- Leads suction air out through the floor of a dirty-water tank to a vacuum motor below. It must not let water past.
- Datum: the tank floor's outer face; heights upward, into the tank.
- The tank is HDPE, 7 mm thick, with a 40 mm hole.
- A bought bend for 40 mm pipe is clamped on the upper end and leads on to the top of the tank. It grips 14 mm, and its hand nut needs at least 40 mm of free pipe below it.
- The motor's inlet face lies 8.5 mm below the datum and must not be touched, as the motor shakes on rubber mounts.
- A soft foam ring, 80 mm across with a 40 mm bore, lies round the pipe's lower end. It is squeezed between floor and inlet, and seals the gap.
- Suction up to 12 kPa; detergent and dirty water outside the pipe.
- 300 a year.

The joint through the floor must be watertight for good, so the pipe is HDPE like the tank and is welded in. Ordinary pressure pipe, 40 mm across with a 3.7 mm wall, fits both the hole and the bend, and only has to be sawn to length. Suction is no load for it: 0.012 × 40 / (2 × 3.7) = 0.06 MPa.

It is 89 mm long. Of that, 5 mm stand out below, inside the foam ring, and leave 3.5 mm to the motor's inlet, which the ring seals. With 8 mm standing out only 0.5 mm would be left, and the mounts' height alone can scatter by that much, so the pipe might touch the motor. At 5 mm that scatter still leaves 3 mm for the motor to move on its rubber; how much of it the motor uses is to be tested under suction. Inside, after 7 mm of wall and 14 mm in the bend, 63 mm stay free, more than the hand nut asks for.

CAD program (CadQuery, mm):

```python
"""Standpipe. Its origin is on its upper end, 84 mm above the outer face of the tank's floor; z runs down."""

import cadquery as cq

STANDPIPE_D = 40
STANDPIPE_L = 89  # 5 of it stand out below the floor, clear of the motor's inlet
STANDPIPE_WALL = 3.7

result = (
    cq.Workplane("XY")
    .circle(STANDPIPE_D / 2)
    .circle(STANDPIPE_D / 2 - STANDPIPE_WALL)
    .extrude(STANDPIPE_L)
)
```
